On each side of a tracked carrier a screw pushes the idler out to tension the track. Your part takes that screw's thrust into the frame: 4 kN at worst, horizontal. It stands on a flat steel frame top 158 mm wide. Measured from that top, the screw's axis is 25.5 mm up, in the middle of the width. The screw's 19 mm hexagon bears on one face and turns there. Behind the hexagon is a 12 mm pilot, 5 mm long, then an M10 tail whose washer (20 mm outside) and nut must clamp the screw to your part from the far side. There is free length on the nut's side, none to spare on the hexagon's. 240 a year, outdoors and muddy.

Thrust above a flat top calls for an upright with a long foot, which is a standard 100 x 50 x 6 angle in S235. Sawn to 158 mm, it spans the full frame and can be welded to both sides. Only one hole is drilled.

The 100 mm foot points away from the hexagon, along the thrust. The tipping moment, 4,000 x 25.5 = 102 N m, is spread over its length, so the welds see about 1 kN up and down.

The 6 mm wall is thicker than the 5 mm pilot is long, so the lock nut clamps the wall and not the pilot's shoulder. The 12.5 mm hole centres the pilot.

The upright bends over the 19.5 mm above the foot. Averaged across the width that is 78,000 / 948 = 82 MPa. It is higher close to the screw, so the first piece gets a 4 kN proof load.

The model, in build123d:

```python
"""Abutment. y is up from the frame's top, z runs across the frame, and the screw's thrust points to +x."""

from build123d import *

RAIL_GAP = 150
RAIL_T = 4
RAIL_TOP = 195
RAIL_OUT = RAIL_GAP / 2 + RAIL_T
SLIDE = 50
GUIDE_PLAY = 1
SLIDE_Z = RAIL_TOP + (SLIDE + GUIDE_PLAY) / 2
ABUTMENT_T = 6
ABUTMENT_FOOT = 100
ABUTMENT_H = 50
ABUTMENT_HOLE = 12.5


def angle_bar(foot, leg, wall, length):
    """Angle along z, centred on its length, with its heel on the axis."""
    with BuildPart() as angle:
        with BuildSketch():
            Rectangle(foot, wall, align=Align.MIN)
            Rectangle(wall, leg, align=Align.MIN)
        extrude(amount=length / 2, both=True)
    return angle.part


with BuildPart() as abutment:
    add(angle_bar(ABUTMENT_FOOT, ABUTMENT_H, ABUTMENT_T, 2 * RAIL_OUT))
    with Locations(Plane((0, SLIDE_Z - RAIL_TOP, 0), z_dir=(-1, 0, 0))):
        Hole(ABUTMENT_HOLE / 2)

result = abutment.part
```
